Inside a drone's body one conductor collects the negative side of two battery packs and feeds four arms and two circuit boards. All connections lie on a straight line, measured from its middle: pack lugs, 16 mm wide, at ±15 mm; insulating posts with M5 studs at ±70; board lugs, M4, at ±110; arm lugs, 11 mm wide, at ±164 and ±180. Pack and arm lugs have M6 screws, which reach 6 to 6.4 mm past the lugs, and nuts below the conductor couldn't be reached. Each half carries 105 A in hover and up to 360 A in short bursts. Damp air can reach it, and 100 are needed a year.

A flat copper bar with everything in one row is the shortest path. It is cut by laser to 378 × 16 mm, which leaves 9 mm beyond the last screws.

The width matches the pack lugs, so their whole palm makes contact. The thickness, 6.35 mm, comes from the screws: since nuts couldn't be reached, the bar is the nut, and this gives six turns of M6 thread. The posts' studs pass through plain 5.5 mm holes.

That makes 102 mm² of copper. Between the holes, hover loads it with 1 A/mm² and a burst with 3.5. From pack to arm, about 165 mm, the resistance is 28 microhms, so even 360 A loses only 10 mV and makes under 4 W of heat.

The threads are cut in a jig after the laser. Then the bar is tinned, so that the contact faces don't tarnish in damp air.

The model, in CadQuery:

```python
"""Minus busbar."""

import cadquery as cq

CLEAR = {3: 3.4, 4: 4.5, 5: 5.5, 6: 6.6, 8: 9, 10: 11}
BAR_W = 16
BAR_T = 6.35
POST_X = 70
PACK_LUG_X = 15
MINUS_BAR = dict(arms=(164, 180), board=110)
BAR_END = 9


def both(points):
    """The points, and the same after half a turn."""
    return [*points, *((-x, -y) for x, y in points)]


def bar_taps(bar):
    places = {6: [PACK_LUG_X, *bar["arms"]], 4: [bar["board"]]}
    return {size: both([(x, 0) for x in xs]) for size, xs in places.items()}


bar = MINUS_BAR

strip = (
    cq.Workplane("XY")
    .box(
        2 * (max(*bar["arms"], bar["board"]) + BAR_END),
        BAR_W,
        BAR_T,
        centered=(True, True, False),
    )
    .edges("|Z")
    .fillet(3)
)
for d, places in [*bar_taps(bar).items(), (CLEAR[5], both([(POST_X, 0)]))]:
    strip = strip.faces(">Z").workplane(origin=(0, 0, 0)).pushPoints(places).hole(d)

result = strip
```
